A robot's forearm needs a cover between elbow and wrist, the same for left and right. Heights are below the elbow axis; x is forward, y sideways, from the forearm's middle.

- The elbow's cover ends at 53.75 mm, with an oval outline 84 mm (x) by 80 mm (y).
- The frame inside is 40 mm wide in x. Its rear face, at x −20, has M3 threads at 80 and 160 mm. At the wrist it is 28 mm thick.
- An electronics box on the frame reaches 21 mm to one side, over x ±13, between 90 and 150 mm.
- Two wrist covers lie on the frame's sides. Each is 44 mm wide with 14 mm corners, and starts at 169 mm.

The cover goes on before the hand does, and must come off without disturbing the elbow. It takes knocks only. Keep it above 205 mm, clear of the hand. 100 a year.

I make this as one closed sleeve that slides on from the wrist. There is no long seam to align, and the elbow stays untouched. It is printed in PA12 powder and painted; 100 a year would not pay for a mould.

It starts at 54.25 mm, 0.5 mm from the elbow's cover and with the same 84 × 80 mm outline. It narrows to 63 × 56 mm at 198 mm. The wall is 2.6 mm. The small end stops short of the electronics box; the narrowest part that passes over the box, at 150 mm, is about 61 mm wide inside and clears its corners by about 8 mm.

Two 10 mm bosses reach in to the frame's rear face. M3 button heads sit in 6.4 mm wells with 3 mm of plastic under them, at the back of the arm where they show least.

A notch on each side, 45 mm wide with 14 mm corners, leaves 0.5 mm round the wrist covers.

CAD program (FreeCAD, mm):

```python
"""Forearm shell. A sleeve that slides on from the wrist.

z = 0 is the elbow axis and z points up, so heights below it are negative."""

import math
import FreeCAD as App
import Part
from FreeCAD import Vector

FOREARM_SEAM = -54
CLEAR = {2: 2.4, 2.5: 2.9, 3: 3.4, 4: 4.5, 5: 5.5, 6: 6.6, 8: 9, 10: 11}  # ISO 273, medium
BACK = Vector(-1, 0, 0)
FOREARM_X = 20
WALL = 2.6
SEAM = 0.5

# Rows: z, back, front, half width, fullness (2 an ellipse, 4 boxy), x of the widest line.
FOREARM_SKIN = (
    (-198, -31, 32, 28, 2.5, 0),
    (-160, -35, 35, 32, 2.3, 0),
    (-110, -40, 40, 38, 2.2, 0),
    (FOREARM_SEAM - SEAM / 2, -42, 42, 40, 2.3, 0),
)
WRIST_COVER = (44, 80, -209, 10)  # width, length, z of its middle, thickness
FAR = 250


def rod(start, way, d, length):
    return Part.makeCylinder(d / 2, length, start, way)


def spline_poles(points, first, last):
    """Poles of the cubic spline through points at parameters 0, 1, 2..., with these end derivatives."""
    pivots, sums = [2.0], [points[0] * 3 + first]
    for point in points[1:-1]:
        sums.append(point * 6 - sums[-1] * (1 / pivots[-1]))
        pivots.append(4 - 1 / pivots[-1])
    sums.append(points[-1] * 3 - last - sums[-1] * (1 / pivots[-1]))
    pivots.append(2 - 1 / pivots[-1])
    inner = [sums[-1] * (1 / pivots[-1])]
    for total, pivot in zip(sums[-2::-1], pivots[-2::-1]):
        inner.append((total - inner[-1]) * (1 / pivot))
    inner.reverse()
    return [points[0], points[0] + first * (1 / 3), *inner[1:-1], points[-1] - last * (1 / 3), points[-1]]


def outline(z, back, front, half, power, mid):
    """One level of a skin: two splines that meet at its widest line."""
    edges, count = [], 12
    for depth in (front - mid, back - mid):
        fine = []
        for k in range(401):
            t = k * math.pi / 400
            rise = math.sin(t) ** (2 / power) if 0 < k < 400 else 0
            fine.append(Vector(mid + depth * rise, half * math.copysign(abs(math.cos(t)) ** (2 / power), math.cos(t)), z))
        run = [0.0]
        for a, b in zip(fine, fine[1:]):
            run.append(run[-1] + (b - a).Length)
        points, i = [fine[0]], 0
        for k in range(1, count):
            s = run[-1] * k / count
            while run[i + 1] <= s:
                i += 1
            points.append(fine[i] + (fine[i + 1] - fine[i]) * ((s - run[i]) / (run[i + 1] - run[i])))
        points.append(fine[-1])
        way = Vector(math.copysign(run[-1] / count, depth), 0, 0)
        poles = spline_poles(points, way, way * -1)
        if depth < 0:  # the back runs the other way, to close the loop
            poles.reverse()
        curve = Part.BSplineCurve()
        curve.buildFromPolesMultsKnots(poles, [4] + [1] * (count - 1) + [4], [float(k) for k in range(count + 1)], False, 3)
        edges.append(curve.toShape())
    return Part.Wire(edges)


def levels(skin, inset):
    """The skin's rows at even steps, moved inward by inset, on curves that never overshoot the given rows."""
    rows = []
    for k, r in enumerate(skin):
        a, b = skin[max(k - 1, 0)], skin[min(k + 1, len(skin) - 1)]
        moved = [r[i] + way * inset * math.hypot(1, (b[i] - a[i]) / (b[0] - a[0])) for i, way in ((1, 1), (2, -1), (3, -1))]
        rows.append([r[0], *moved, *r[4:]])
    rows[0][0] -= inset / 4
    rows[-1][0] += inset / 4
    steps = [math.hypot(b[0] - a[0], max(abs(v - u) for u, v in zip(a[1:4], b[1:4]))) for a, b in zip(rows, rows[1:])]
    rates = [[(v - u) / h for u, v in zip(a, b)] for a, b, h in zip(rows, rows[1:], steps)]
    slopes = [rates[0], *([2 * p * q / (p + q) if p * q > 0 else 0 for p, q in zip(a, b)] for a, b in zip(rates, rates[1:])), rates[-1]]
    count = 2 * len(rows)
    for i in range(count):
        s, k = i * sum(steps) / (count - 1), 0
        while k < len(steps) - 1 and s > steps[k]:
            s, k = s - steps[k], k + 1
        t, h = s / steps[k], steps[k]
        yield [(1 + 2 * t) * (1 - t) ** 2 * a + t * (1 - t) ** 2 * h * p + t * t * (3 - 2 * t) * b + t * t * (t - 1) * h * q
               for a, b, p, q in zip(rows[k], rows[k + 1], slopes[k], slopes[k + 1])]


def form(skin, inset=0):
    """The solid inside a skin; with inset, the room inside its wall, which runs past an open end."""
    return Part.makeLoft([outline(*row) for row in levels(skin, inset)], True, False, False, 8)


FRAME_BOSS = 10
FRAME_GRIP = 3
BUTTON_WELL = 6.4


def bosses(frame):
    return [rod(spot, BACK, FRAME_BOSS, FAR) for spot in frame]


def screw_ways(frame):
    return [rod(spot - BACK, BACK, CLEAR[3], FRAME_GRIP + 1).fuse(rod(spot + BACK * FRAME_GRIP, BACK, BUTTON_WELL, FAR))
            for spot in frame]


def hollow(skin, kept, wall=WALL):
    """The room inside a shell, less the bosses that stay."""
    return form(skin, wall).cut(kept)


FOREARM_SCREWS = [Vector(-FOREARM_X, 0, z) for z in (-80, -160)]

width, length, z, _ = WRIST_COVER
notch_top = z + length / 2 + SEAM
notch = Part.makeBox(width + 2 * SEAM, 2 * FAR, notch_top + FAR, Vector(-width / 2 - SEAM, -FAR, -FAR))
corners = [e for e in notch.Edges if e.CenterOfMass.z > notch_top - 1 and abs(e.CenterOfMass.x) > 1]
notch = notch.makeFillet(14, corners)

shell = form(FOREARM_SKIN)
shell = shell.cut(hollow(FOREARM_SKIN, bosses(FOREARM_SCREWS)))
for tool in [notch, *screw_ways(FOREARM_SCREWS)]:
    shell = shell.cut(tool)

result = shell
Part.show(result)
```
